At the idler end of a belt axis the carriage has to stop before it reaches the idler, against a rubber buffer 15 mm across and 10 mm thick with a 10 mm long M5 stud. This post holds the buffer's seat 90 mm in front of the end plate, to which an M5 screw from outside fixes it with 10.5 mm of thread; its axis lies 9 mm above the top of the idler's fork, 6.5 mm outside the fork's side and 18 mm below the cover. Travel there is slow, but a stalled motor may press on one post with 1,020 N; the axis works indoors, and 1,200 posts are needed a year.

Nothing here needs more than a round bar. I turn the post from 6061-T6, 15 mm in diameter to match the buffer, so the rubber is backed over its whole face but for the 0.5 mm at the rim that the chamfer takes. Its axis passes 11.1 mm from the upper edge of the idler's fork, so its radius of 7.5 mm leaves 3.6 mm there.

The length is set by the stopping point: 90 mm. Both ends are tapped M5, 13 mm deep, which takes the buffer's 10 mm stud and the plate's screw without either touching bottom. The ends are alike, so it cannot be fitted the wrong way round.

The stalled motor's 1,020 N on the 157 mm² left around the thread is about 6.5 MPa, so the diameter follows the buffer and not the load. A 0.5 mm chamfer breaks the end edges, and the post is anodised.

CAD program (CadQuery, mm):

```python
"""Stop post."""

import cadquery as cq

PITCH = {3: 0.5, 4: 0.7, 5: 0.8, 6: 1, 8: 1.25}
CORE = {3: 2.5, 4: 3.3, 5: 4.2, 6: 5, 8: 6.8}
POINT = 0.3  # height of a drill's point, by its diameter
LEAD_IN = 0.5  # chamfer of seats, spigots and shaft ends
BUFFER_D = 15
STOP_POST_L = 90


def tapped(size, depth):
    """A blind tapped hole, up from its mouth at the origin."""
    core = CORE[size]
    drilled = depth + 2 * PITCH[size]  # depth of the drill's full diameter
    return (
        cq.Workplane("XZ")
        .polyline([
            (0, 0),
            (size / 2, 0),
            (size / 2, depth),
            (core / 2, depth),
            (core / 2, drilled),
            (0, drilled + POINT * core),
        ])
        .close()
        .revolve(360, (0, 0), (0, 1))
    )


d = BUFFER_D
length = STOP_POST_L

plate = tapped(5, 13)
buffer = tapped(5, 13).mirror("XY").translate((0, 0, length))

post = (
    cq.Workplane("XY")
    .circle(d / 2)
    .extrude(length)
    .edges("%CIRCLE")
    .chamfer(LEAD_IN)
    .cut(buffer)
    .cut(plate)
)

result = post
```
